- Closes a worm gearbox's side bore: it holds the bearing's outer ring in, keeps the grease in and lets the shaft out.
- Datum: the bearing's outer face. Bearing 19 mm outside, in a 19.02 mm bore that ends 0.75 mm past that face.
- The housing's outside face is at 10.35 mm. From there an M22 × 1 thread runs 8 mm inwards.
- The bearings' end play is set with shims, 0.5 mm nominal, between cap and housing.
- Shaft 8 mm, up to 14 mm out; a belt pulley starts at 15.5 mm.
- Seal: 8 × 14 × 4 mm.
- Thrust: 250 N, 400 N peak.
- Removed with a spanner for service.
- Six a year.

The cap is a hollow screw, so it is turned from 25.4 mm hexagon aluminium bar and the spanner flats come with the stock.

An 18.4 mm nose enters the bearing's bore and presses on the outer ring. The M22 × 1 thread follows, with 5 mm engaged, plenty for 400 N. A 20.4 mm neck behind it lets the head pull down fully.

The head's face is 10.85 mm from the nose: the housing's 10.35 mm plus a 0.5 mm shim. Changing the shim sets the end play while the cap is still tightened hard, so it cannot creep loose as a half-turned cap would.

The seal sits in a 14 mm bore, 6 mm deep from the nose, 2 mm clear of the bearing. A 9 mm hole lets the shaft out. The whole cap is 14 mm long and clears the pulley by 1.5 mm.

CAD program (CadQuery, mm):

```python
"""Worm cap. Its nose, at z = 0, holds the worm's bearings; its head is tightened on a shim, picked to take up their end play."""

import math

import cadquery as cq

LEAD_IN = 0.5
SHIM_T = 0.5
CASE_W = 66.7
WORM_BEARING_W = 6
WORM_FAR = 17
GLAND_THREAD = 22
GLAND_AF = 25.4
GLAND_NOSE_D = 18.4
GLAND_NOSE = 3.3
GLAND_NECK_D = 20.4
GLAND_NECK, GLAND_L, GLAND_BORE, GLAND_SEAT = 9.2, 14, 9, 6
GLAND_HEAD = CASE_W / 2 + SHIM_T - WORM_FAR - WORM_BEARING_W
WORM_SEAL_D = 14


def turned(*corners):
    """An outline of (diameter, z) corners revolved about z."""
    outline = cq.Workplane("XZ").polyline([(d / 2, z) for d, z in corners]).close()
    return outline.revolve(360, (0, 0), (0, 1))


result = (
    turned((0, 0), (GLAND_NOSE_D, 0), (GLAND_NOSE_D, GLAND_NOSE), (GLAND_NECK_D, GLAND_NOSE), (GLAND_THREAD, GLAND_NOSE + (GLAND_THREAD - GLAND_NECK_D) / 2),
           (GLAND_THREAD, GLAND_NECK), (GLAND_NECK_D, GLAND_NECK), (GLAND_NECK_D, GLAND_HEAD), (0, GLAND_HEAD))
    .union(
        cq.Workplane("XY", origin=(0, 0, GLAND_HEAD))
        .polygon(6, GLAND_AF / math.cos(math.pi / 6))
        .extrude(GLAND_L - GLAND_HEAD)
    )
    # A flat-bottomed bore with a lead-in at its mouth.
    .faces("<Z").workplane(origin=(0, 0, 0)).hole(WORM_SEAL_D, GLAND_SEAT)
    .faces("<Z").edges(cq.selectors.RadiusNthSelector(0)).chamfer(LEAD_IN)
    .faces(">Z").workplane(origin=(0, 0, 0)).hole(GLAND_BORE)
)
```
